Inside a key lock, a control wire ends in a small cross pin that is carried round by two parallel plates on the lock's plug. You are designing the plate nearer the key; the one by the nut also holds a detent and is drawn elsewhere.

- The plug has an 8 mm square, and a nut clamps the stack on it.
- The cross pin is 4 mm in diameter and 5.4 mm long. It sits 12 mm from the plug's axis, in line with a corner of the square, and must swivel freely.
- A 2 mm gap between the plates lets the wire's end through.
- The plate may be up to 50 mm across.

A forced key applies 1.5 N m, which puts 176 N on the cross pin, half of it on each plate. Dry indoor air; 1,500 a year.

The cross pin limits the thickness. Of its 5.4 mm, the gap takes 2 mm, so each plate may be 1.7 mm at most. I choose 1.2 mm, and the pin then stands 0.5 mm proud on each side.

That is thick enough: 88 N on 4 × 1.2 mm is a bearing pressure of 18 MPa. Plain DC01 sheet will do, laser-cut flat, tumbled and zinc-plated.

The square hole is 8.2 mm, to slip over the plug. The pin's hole is 4.2 mm, so that it can swivel. Between it and the corner of the square 4.1 mm of metal remains, and 7.4 mm between it and the rim. The disc is 43 mm across and has two more small holes, of 3 and 2 mm.

The part in build123d (millimetres):

```python
"""Drum disc."""

from math import cos, radians, sin
from build123d import *

SQUARE_HOLE = 8.2
KEY_TURN = 90
DISC = (43, 1.2)
DISC_HOLES = [(3, 0, -18.5), (2, 15.5, 3.5)]  # diameter, x, y
NIPPLE_HOLE = 4.2
NIPPLE_R = 12


def swung(point, angle):
    """A point (x, y) turned about the plug's axis, z."""
    c, s = cos(radians(angle)), sin(radians(angle))
    return point[0] * c - point[1] * s, point[0] * s + point[1] * c


detents = ()
size = DISC
holes = [*DISC_HOLES, (NIPPLE_HOLE, *swung((NIPPLE_R, 0), -KEY_TURN / 2)), *detents]

with BuildPart() as plate:
    with BuildSketch():
        Circle(size[0] / 2)
        Rectangle(SQUARE_HOLE, SQUARE_HOLE, mode=Mode.SUBTRACT)
        for d, x, y in holes:
            with Locations((x, y)):
                Circle(d / 2, mode=Mode.SUBTRACT)
    extrude(amount=size[1])

result = plate.part
```
